Inside each padded sleeve of a stage figure runs the bone of the arm. Its top is welded across the end of a horizontal shoulder socket, 23 mm in diameter, and a gusset supports it for 46 mm below the socket.

The sleeve puts the elbow 261.5 mm below the socket's axis, and the wrist 282 mm further along a forearm bent 30 degrees forward. The wrist carries 0.2 kg of dressing. It must also survive a 60 N hand push in any direction without staying bent, while the shoulder is held. Two arms lift together on a small air cylinder, so weight counts. The yearly need is 120, for indoor use.

A hand at the wrist decides the diameter. The critical section is just below the gusset, where the push has a lever of about 470 mm. In 10 mm round bar that gives 60 × 470 / 98.2 = 287 MPa, so the material is S355. An 8 mm bar would see 560 MPa and stay bent.

At 10 mm the rod weighs about 0.34 kg, which the lift must carry along with the dressing.

It is one piece of bright bar with a single 30 degree bend, so there is no joint at the elbow. The upper arm is 273 mm to the elbow's corner. That covers the 261.5 mm below the socket's axis and the socket's 11.5 mm radius above it, which gives the weld the socket's full height. The elbow has a 60 mm radius. Both ends have 0.5 mm chamfers, so that they don't cut the padding.

The part in CadQuery (millimetres):

```python
"""Arm rod. The origin is the middle of its top end, 11.5 mm above the socket's axis; the rod hangs toward -Z, and forward is -Y."""

import math
import cadquery as cq

LEAD_IN = 0.5
ARM_D, UPPER_ARM, FOREARM, ELBOW_R = 10, 273, 282, 60
ELBOW_ANGLE = 30
FORWARD, DOWN = math.sin(math.radians(ELBOW_ANGLE)), math.cos(math.radians(ELBOW_ANGLE))
ARM_TIP = (-FOREARM * FORWARD, -UPPER_ARM - FOREARM * DOWN)  # (y, z)

# The elbow's bend starts and ends this far from the corner
BEND = ELBOW_R * math.tan(math.radians(ELBOW_ANGLE / 2))

path = (
    cq.Workplane("YZ")
    .moveTo(0, 0)
    .lineTo(0, -UPPER_ARM + BEND)
    .tangentArcPoint((-BEND * FORWARD, -UPPER_ARM - BEND * DOWN), relative=False)
    .lineTo(*ARM_TIP)
    .wire()
)

result = (
    cq.Workplane("XY")
    .circle(ARM_D / 2)
    .sweep(path)
    .faces("%PLANE")
    .edges()
    .chamfer(LEAD_IN)
)
```
